- Shuts the back of a steering ball joint for good and backs up the plastic seat inside.
- It sits in a round recess, 24 mm across, on a flat shoulder whose inner edge is 21.4 mm across. The recess has a 0.2 mm radius in its corner.
- The housing's thin steel rim is then rolled in over the plate's outer edge, all round.
- The seat presses on it through a ring 13.5 mm across, with up to 500 N outward.
- It may spring by 0.05 mm at most, since that adds to the joint's play.
- Mud and water outside, grease inside.
- Yearly need: 100,000.

A plain disc is enough, blanked from S355 strip in one station, tumbled and zinc plated.

Stiffness sets the thickness, not strength. Taking the whole 500 N at the centre, which is worse than the real ring load, a 1.9 mm disc held at its edge springs 0.026 mm. By the same cautious sum, a 1.5 mm disc would spring 0.053 mm, over the limit.

The diameter is 23.6 mm. That leaves 0.2 mm all round, so the disc clears the radius in the recess's corner and lies flat on the shoulder. One edge is eased by 0.25 mm. That is the roll-over that blanking leaves anyway, and it faces outward, where the rim bends over it.

CAD program (CadQuery, mm):

```python
"""Closing plate. Shuts the back of the housing, under its rolled lip"""

import cadquery as cq

RECESS_D = 24
RECESS_R = 0.2
PLATE_D, PLATE_T, PLATE_EDGE = RECESS_D - 2 * RECESS_R, 1.9, 0.25  # the edge is the blank's roll-over

plate = (
    cq.Workplane("XY")
    .circle(PLATE_D / 2)
    .extrude(PLATE_T)
    .faces("<Z")
    .edges()
    .chamfer(PLATE_EDGE)
)

result = plate
```
